- Two battery leads, each 4.5 mm thick, rise between a drone's rear deck posts. This part keeps them from chafing on the foot of a post.
- The post is a metal hexagon, 5 mm across flats, standing on a flat plate. The two posts are 26 mm apart.
- It is pushed on from above before the deck is fitted, and must stay put under vibration with no glue or screw.
- Rubber-like plastics can't be printed here.
- 1,000 a year.

A hard plastic ring bored to fit the hexagon would either crack or rattle. I let the ring bend instead: 9.8 across with a 1 mm wall, standing on three inner ribs that meet every other flat. The ribs reach 0.1 too far in, and the wall springs between them to grip.

It is printed upright in PA12, so that it bends along its layers and not across them. At this volume a mould isn't worth buying.

The height of 5.5 covers the full thickness of a lead lying on the plate. Two collars leave 16.2 between them, room enough for both leads. A cone at each end leads the hexagon in, so either end can go first, and the outer rims are chamfered 0.3 where the leads rub.

The part in CadQuery (millimetres):

```python
"""Foot collar."""

import cadquery as cq

STANDOFF_AF = 5
EDGE_BREAK = 0.3
PRINT_GRIP = 0.1
PRINT_WALL = 1.2
COLLAR_D = 9.8
FOOT_COLLAR_H = 5.5
COLLAR_WALL = 1
COLLAR_RIBS = 3  # they stand on every other flat of the standoff, and the ring springs between them
height = FOOT_COLLAR_H

seat = STANDOFF_AF / 2 - PRINT_GRIP
ribs = (
    cq.Workplane("XY")
    .polarArray(seat, 0, 360, COLLAR_RIBS)
    .rect((COLLAR_D - COLLAR_WALL) / 2 - seat, PRINT_WALL, centered=(False, True))
    .extrude(height)
)
lead_in = (
    cq.Workplane("XZ")
    .polyline([
        (0, 0),
        (seat + 0.6, 0),
        (seat - PRINT_GRIP, 1),
        (seat - PRINT_GRIP, height - 1),
        (seat + 0.6, height),
        (0, height),
    ])
    .close()
    .revolve(360, (0, 0, 0), (0, 1, 0))
)
ring = (
    cq.Workplane("XY")
    .circle(COLLAR_D / 2)
    .extrude(height)
    .edges("%CIRCLE")
    .chamfer(EDGE_BREAK)
    .faces(">Z")
    .workplane()
    .hole(COLLAR_D - 2 * COLLAR_WALL)
    .union(ribs)
    .cut(lead_in)
)

result = ring
```
